- Short horizontal tie in a furnace cabinet's frame. It joins the end frame, which carries the exhaust collectors, to the main frame.
- Four a cabinet: front and rear, at the bottom and at the top. 80 a year.
- It fits between two posts, each 40 mm square, whose facing sides are 220 mm apart. Its outer face is flush with theirs.
- A closing panel stands between the lower and the upper tie, from 46 to 2,243 mm above the ground. The lower tie starts 6 mm above the ground; the upper one ends at 2,283 mm, under the roof plate.
- The end frame with collectors and duct weighs about 85 kg and overhangs the cabinet's feet: 210 N on each tie.
- Nothing is screwed to it.

The posts and the panel leave a space 220 mm long and 40 mm high, so 40 mm square box tube fills it and lies flush with the posts. It is S235, sawn square at both ends, welded in and painted with the frame.

What remains to choose is the wall. No screw enters this piece, so no thread asks for thickness, and 2 mm is enough for the load. With both ends held by the posts, 210 N bends it by 210 N × 0.11 m = 23 N·m. The section modulus is about 3,500 mm³, which gives 7 N/mm².

It has no holes, so the same piece fits all four places either way round.

The part in OpenSCAD (millimetres):

```openscad
// Scavenger rail.

$fn = 96;

BOX = 40;  // frame tube
LIGHT_WALL = 2;
SCAVENGER_BAY = 220;

module rectangle_rounded(w, h, r) {
    offset(r = r)
        square([w - 2 * r, h - 2 * r], center = true);
}

// tube along x, with its low corner at the origin
module box_tube(size, wall) {
    w = size[1];
    h = size[2];
    rotate([90, 0, 90])
        linear_extrude(height = size[0])
            translate([w / 2, h / 2])
                difference() {
                    rectangle_rounded(w, h, 1.5 * wall);
                    rectangle_rounded(w - 2 * wall, h - 2 * wall, 0.5 * wall);
                }
}

box_tube([SCAVENGER_BAY, BOX, BOX], LIGHT_WALL);
```
